- Sets how far a small clamp closes on a scorpion's tail. A cam pushes it down, and it pushes the jaw.
- Datum: its own axis, and the top of the crosshead that carries it.
- Crosshead: 7 mm thick, M4 thread right through; a thin M4 nut, 2 mm high, locks on top.
- Cam: an acetal disc, 22 mm across and 8 mm wide, reaching from 1.3 mm on one side of the axis to 6.7 mm on the other. It first touches 8 mm above the crosshead. Over its turn the contact wanders from 3 to 5 mm aside, square to the cam's width.
- Adjustment: at least 1 mm up or down, in steps finer than 0.2 mm.
- Force: 6 N, a few thousand strokes a year. Damp air.
- 20 a year.

This is a screw with a wide, smooth head. The contact wanders up to 5 mm off the axis, so an ordinary 7 mm head would lose the cam. A 14 mm head keeps 2 mm beyond the furthest contact, and there the cam still bears on about 6 mm of its width.

The off-centre push bends the shank by 6 N x 5 mm = 30 N mm, about 10 MPa in the M4 core. It can also try to turn the screw, which is why the nut has to lock it.

The head is 2 mm thick on a 12 mm shank. Set at 8 mm, the shank fills 6 mm of the crosshead's thread and leaves 2 mm of thread above the nut, so it can go down 2 mm, or up 1 mm with 5 mm still engaged. A quarter turn moves it 0.175 mm.

A plain round head gives a spanner no hold: the nut drags the screw round as it is tightened, and the setting goes with it. So the head has two flats, 13 mm across, for a thin spanner. Even where a flat lies under the cam, that leaves 1.5 mm beyond the furthest contact, and the cam bears on at least 5.4 mm of its width.

I turn it from 303, which won't rust under the acetal, mill the flats, and then finish the head's face with the thread held in a threaded bush, so that it runs square.

The part in build123d (millimetres):

```python
"""Tappet. The screw that sets the jaws' least gap; the cam runs on its head.

z = 0 is the head's face, which is set 8 mm above the crosshead's top; the shank points down.
"""

from build123d import *

TAPPET_D, TAPPET_H, TAPPET_L = 14, 2, 12
TAPPET_FLATS = 13  # across the head, for a thin spanner that holds it while the nut is tightened


def outline(points, plane=Plane.XY, corner=fillet):
    """A closed sketch through (x, y) or (x, y, radius) corners."""
    with BuildSketch(plane) as sketch:
        turn = sum(a[0] * b[1] - a[1] * b[0] for a, b in zip(points, [*points[1:], points[0]]))
        Polygon(*[p[:2] for p in (points if turn > 0 else points[::-1])], align=None)
        for p in points:
            if len(p) > 2:
                corner(sketch.vertices().sort_by_distance((*p[:2], 0))[0], p[2])
    return sketch.sketch


def half_section(*points):
    """What is revolved about z: (radius, z) or (radius, z, chamfer) corners."""
    return outline(points, Plane.XZ, chamfer)


with BuildPart() as tappet:
    revolve(half_section((0, 0), (TAPPET_D / 2, 0), (TAPPET_D / 2, -TAPPET_H), (2, -TAPPET_H), (2, -TAPPET_H - TAPPET_L, 0.5), (0, -TAPPET_H - TAPPET_L)), Axis.Z)
    Box(TAPPET_FLATS, 2 * TAPPET_D, 4 * TAPPET_L, mode=Mode.INTERSECT)  # trims only the head: the shank is narrower

result = tappet.part
```
